- Job: takes the drive from a flipper motor's pinion into a friction torque limiter on a shaft, in a tracked robot.
- Pinion: 28 teeth, module 1.5, 20° pressure angle, face 12 mm wide. Its axis is 54 mm from the limiter's.
- Limiter: a round seat 35.95 mm in diameter and 10 mm long, between two friction linings 50 mm across. The linings press on this part's two faces. The one on the adjusting nut has a 34 mm bore, so it also reaches over the seat's end.
- Load: up to 80 Nm. Above that the part must slip round on the seat without harm.
- Motion: slow, in both directions, with shocks when a flipper lands.
- Surroundings: inside a sealed hull; the gear teeth are greased.
- Needed: 30 a year.

The centre distance gives the tooth count: 2 × 54 / 1.5 − 28 = 44 teeth.

At the slip torque the tooth force is 80 / 0.033 = 2,420 N. On a 10.5 mm face that bends the teeth at about 385 MPa (2,420 / (10.5 × 1.5 × 0.40)), too much for soft steel under repeated shocks. So the gear is 16MnCr5, turned, hobbed and case hardened.

It is a plain ring with no key or hub, because only the linings may drive it. Both faces are flat and 10.5 mm apart, so that the gear stands 0.5 mm proud of the seat. A gear only as thick as the seat is long is too thin: if it comes out slightly under 10 mm, or the linings wear, the nut's lining rests on the seat's end and the gear slips well below 80 Nm. The 0.5 mm is also the most that the two linings may wear together. The 36 mm bore leaves 0.05 mm for slipping and is ground after hardening, which would otherwise leave it out of round.

The pinion's face is 1.5 mm wider, so small errors along the shaft do not shorten the contact. Each tooth is 0.15 mm thin at the pitch circle for backlash.

CAD program (build123d, mm):

```python
"""Clutch gear. Lies between the torque limiter's linings."""

from math import acos, cos, pi, radians, sin, tan
from types import SimpleNamespace as Sizes
from build123d import *

LEAD_IN = 0.5
MOTOR_MODULE = 1.5
CLUTCH_GEAR_TEETH = 44
BACKLASH = 0.15
GEAR_FACE = 10  # also the length of the limiter's seat
SEAT_PROUD = 0.5  # the clutch gear is this much thicker, so that the nut's lining presses on it and not on the seat's end
LIMITER = Sizes(d=50, seat=36, flange=10, nut=41)


def outline(points, r=0):
    """A polygon's sketch; each corner is rounded by its third number, or by r."""
    if sum(a[0] * b[1] - b[0] * a[1] for a, b in zip(points, [*points[1:], points[0]])) < 0:
        points = points[::-1]
    with BuildSketch(mode=Mode.PRIVATE) as sketch:
        Polygon(*[p[:2] for p in points], align=None)
        for p in points:
            if radius := (p[2] if len(p) > 2 else r):
                fillet(sketch.vertices().sort_by_distance((p[0], p[1], 0))[0], radius)
    return sketch.sketch


def slab(sketch, z0, z1, mode=Mode.ADD, on=Plane.XY):
    """Extrudes a sketch between two heights over a plane."""
    extrude([on.offset(z0) * face for face in sketch.faces()], amount=z1 - z0, dir=on.z_dir, mode=mode)


def eased(profile, by):
    """An (r, z) outline with its square outside corners chamfered."""
    turning = sum(a[0] * b[1] - b[0] * a[1] for a, b in zip(profile, [*profile[1:], profile[0]]))
    points = []
    for before, here, after in zip([profile[-1], *profile], profile, [*profile[1:], profile[0]]):
        a, b = Vector(before) - Vector(here), Vector(after) - Vector(here)
        if by and here[0] > 0 and abs(a.dot(b)) < 1e-6 and b.cross(a).Z * turning > 0 and min(a.length, b.length) > 2.4 * by:
            points += [tuple(Vector(here) + way.normalized() * by)[:2] for way in (a, b)]
        else:
            points.append(here)
    return points


def turn(profile, ease=LEAD_IN, mode=Mode.ADD, on=Plane.XY, at=(0, 0)):
    """Revolves (r, z) points about a plane's normal."""
    origin = on.from_local_coords(at)
    section = Plane(origin, x_dir=on.x_dir, z_dir=-on.y_dir)
    revolve(section * outline(eased(profile, ease)), Axis(origin, on.z_dir), mode=mode)


def steps(*lengths):
    """(r, z) points along lengths (diameter, from z, to z)."""
    return [(d / 2, z) for d, z0, z1 in lengths for z in (z0, z1)]


def ring(outer, bore, z0, z1, ease=0, **where):
    turn(steps((outer, z0, z1), (bore, z1, z0)), ease, **where)


def teeth(module, count):
    """Involute teeth, 20 degrees, with one tooth on +x."""
    pitch = module * count / 2
    base, tip, root = pitch * cos(radians(20)), pitch + module + 0.05, pitch - 1.25 * module
    involute = lambda r: tan(acos(min(base / r, 1))) - acos(min(base / r, 1))
    half = lambda r: (pi * module / 2 - BACKLASH) / (2 * pitch) + involute(pitch) - involute(r)
    low = max(base, root + 0.4 * module)
    flank = [(root, min(half(low) + 0.3 * module / root, 0.9 * pi / count)), (root + 0.15 * module, half(low) + 0.07 * module / root)]
    flank += [(r, half(r)) for r in (low + (tip - low) * k / 4 for k in range(5))]
    on, edges = lambda r, a: Vector(r * cos(a), r * sin(a)), []
    for k in range(count):
        a, b = 2 * pi * k / count, 2 * pi * (k + 1) / count
        up, down = [on(r, a - h) for r, h in flank], [on(r, a + h) for r, h in reversed(flank)]
        edges += [Edge.make_three_point_arc(*up[:3]), Edge.make_three_point_arc(*up[2::2]), Edge.make_three_point_arc(up[-1], on(tip, a), down[0]), Edge.make_three_point_arc(*down[:5:2]),
                  Edge.make_three_point_arc(*down[4:]), Edge.make_three_point_arc(down[-1], on(root, (a + b) / 2), on(root, b - flank[0][1]))]
    return Sketch() + Face(Wire(edges))


def tip_d(module, count):
    return module * (count + 2)


def cut_teeth(module, count, z0, z1):
    slab(teeth(module, count), z0 - 10, z1 + 10, Mode.INTERSECT)


with BuildPart() as gear:
    ring(tip_d(MOTOR_MODULE, CLUTCH_GEAR_TEETH), LIMITER.seat, 0, GEAR_FACE + SEAT_PROUD, 0.3)
    cut_teeth(MOTOR_MODULE, CLUTCH_GEAR_TEETH, 0, GEAR_FACE + SEAT_PROUD)

result = gear.part
```
